Please design the frame of a small ball screw slider, 10,000 a year. Heights are from the machine's bed, lengths from the end-plate end.

It fills the 530 mm between end plate and bearing housing, at most 45 wide. Ten M3 screws from above hold it down: rows 34 apart, pitch 100, first pair at 90. A 9 mm guide rail sits centrally at height 5.5 on 27 M3 screws at pitch 20. Blocks 20 wide and a carriage foot 22 wide, reaching height 30, run inside. The carriage's 10 mm neck leaves upward.

A 16 mm steel sealing band lies over the opening at height 33, held by two magnet strips 1.5 x 1, centres 14.4 apart. M3 end screws sit 14.5 either side of centre: for the housing at heights 5.5 and 15.5 on both sides, for the end plate at 5.5 right and 15.5 left, looking toward the housing. The carriage brings 20 N m of roll.

The same section serves from end to end, so this is an extrusion in 6063-T6, sawn, drilled, tapped and anodised.

The base is 40 wide, which carries the 34 mm rows. Above 19.5 it narrows to 27, leaving ledges 6.5 wide for the 5.5 mm screw heads. The root radius and the edge chamfer leave 4.9 of that flat, so each head overhangs the chamfer by 0.75; about 85% of its ring still bears, which is enough for it to sit. The cavity is 23 wide, 0.5 clear of the foot each side, and the slot is 11, 0.5 clear of the neck. The slot also lets in the rail, its screws and the cutter for the rail's seat. That seat is milled 9.1 wide and 0.5 deep, since an extruded floor is not straight enough for a ball guide.

The magnets lie flush in grooves 1 deep. A kerb 0.9 wide and 0.5 high keeps each from sliding into the slot. A relief at mid-height takes metal out of the ledges and stops 1.25 short of the base holes.

The part in FreeCAD (millimetres):

```python
"""Body."""

import FreeCAD as App
import Part
from FreeCAD import Vector
from math import sqrt

WIDTH = 40
BODY_L, BODY_H, UPPER_W, LEDGE_H = 530, 33, 27, 19.5
BODY_R, STEP_R, LEDGE_CHAMFER = 2, 0.6, 1
FLUTE_Z, FLUTE_DEPTH = (4.5, 16), 0.5
CAVITY_W, CAVITY_TOP, SLOT_W = 23, 30.5, 11
RELIEF_W, RELIEF_H, RELIEF_Z = 28, 4.4, 10.5  # lightens the ledges
BED_Z, BED_W, BED_DEPTH = 5.5, 9.1, 0.5  # seat of the mini rail 9
MAGNET_T = 1
MAGNET_PITCH = 14.4
GROOVE_W, KERB_H = 1.6, 0.5  # a kerb keeps each strip from the slot
BASE_HOLE_D, BASE_PITCH, BASE_ROWS, BASE_FIRST, BASE_COUNT = 3.5, 100, 34, 90, 5  # for M3
BASE_HOLES = [(BASE_FIRST + i * BASE_PITCH, s * BASE_ROWS / 2) for s in (-1, 1) for i in range(BASE_COUNT)]
TIE_Y, TIE_LOW, TIE_HIGH, TIE_DEPTH = 14.5, 5.5, 15.5, 9
PLATE_TIES = [(-TIE_Y, TIE_LOW), (TIE_Y, TIE_HIGH)]
HOUSING_TIES = [(s * TIE_Y, z) for s in (-1, 1) for z in (TIE_LOW, TIE_HIGH)]
RAIL_PITCH = 20
RAIL_COUNT = 27
RAIL_HOLES = [((i - (RAIL_COUNT - 1) / 2) * RAIL_PITCH, 0) for i in range(RAIL_COUNT)]


def symmetric(half):
    """A closed outline from the corners of its half at positive y, the left one looking toward the housing."""
    return half + [(-y, z, r) for y, z, r in reversed(half)]


def outline(corners):
    """A face across x from corners (y, z, radius); the rounded corners are square ones."""
    points = [Vector(0, y, z) for y, z, r in corners]
    count = len(points)
    starts, ends, arcs = [], [], []
    for i, (y, z, r) in enumerate(corners):
        corner = points[i]
        back = (points[i - 1] - corner).normalize()
        ahead = (points[(i + 1) % count] - corner).normalize()
        start, end = corner + back * r, corner + ahead * r
        middle = corner + (back + ahead) * (r * (1 - sqrt(0.5)))
        starts.append(start)
        ends.append(end)
        arcs.append(Part.Arc(start, middle, end).toShape() if r else None)
    edges = []
    for i in range(count):
        if arcs[i]:
            edges.append(arcs[i])
        edges.append(Part.LineSegment(ends[i], starts[(i + 1) % count]).toShape())
    return Part.Face(Part.Wire(edges))


def body_section():
    side, upper, inner, lip = WIDTH / 2, UPPER_W / 2, CAVITY_W / 2, SLOT_W / 2
    low, high = FLUTE_Z
    floor, groove = BED_Z + BED_DEPTH, BODY_H - MAGNET_T
    kerb, land = (MAGNET_PITCH - GROOVE_W) / 2, (MAGNET_PITCH + GROOVE_W) / 2
    return outline(symmetric([
        # outside, from the base up
        (side - 0.3, 0, 0), (side, 0.3, 0),
        (side, low, 0), (side - FLUTE_DEPTH, low + 1, 0), (side - FLUTE_DEPTH, high - 1, 0), (side, high, 0),
        (side, LEDGE_H - LEDGE_CHAMFER, 0), (side - LEDGE_CHAMFER, LEDGE_H, 0),
        (upper, LEDGE_H, STEP_R), (upper, BODY_H, BODY_R),
        # magnet groove, slot and cavity, down to the floor
        (land, BODY_H, 0), (land, groove, 0), (kerb, groove, 0), (kerb, groove + KERB_H, 0),
        (lip, groove + KERB_H, 0.6), (lip, CAVITY_TOP, 1),
        (inner, CAVITY_TOP, STEP_R), (inner, floor, BODY_R),
    ]))


def relief_section():
    end, r = RELIEF_W / 2, RELIEF_H / 2
    y, low, high = end - r, RELIEF_Z - r, RELIEF_Z + r
    return Part.Face(Part.Wire([
        Part.LineSegment(Vector(0, -y, low), Vector(0, y, low)).toShape(),
        Part.Arc(Vector(0, y, low), Vector(0, end, RELIEF_Z), Vector(0, y, high)).toShape(),
        Part.LineSegment(Vector(0, y, high), Vector(0, -y, high)).toShape(),
        Part.Arc(Vector(0, -y, high), Vector(0, -end, RELIEF_Z), Vector(0, -y, low)).toShape(),
    ]))


body = body_section().extrude(Vector(BODY_L, 0, 0))
body = body.cut(relief_section().extrude(Vector(BODY_L, 0, 0)))
body = body.cut(Part.makeBox(BODY_L, BED_W, BED_DEPTH, Vector(0, -BED_W / 2, BED_Z)))

holes = [Part.makeCylinder(3 / 2, BODY_H, Vector(BODY_L / 2 + x, y, 0)) for x, y in RAIL_HOLES]
holes += [Part.makeCylinder(BASE_HOLE_D / 2, BODY_H, Vector(x, y, 0)) for x, y in BASE_HOLES]
holes += [Part.makeCylinder(3 / 2, TIE_DEPTH, Vector(0, y, z), Vector(1, 0, 0)) for y, z in PLATE_TIES]
holes += [Part.makeCylinder(3 / 2, TIE_DEPTH, Vector(BODY_L, y, z), Vector(-1, 0, 0)) for y, z in HOUSING_TIES]
body = body.cut(holes)

result = body.removeSplitter()
Part.show(result)
```
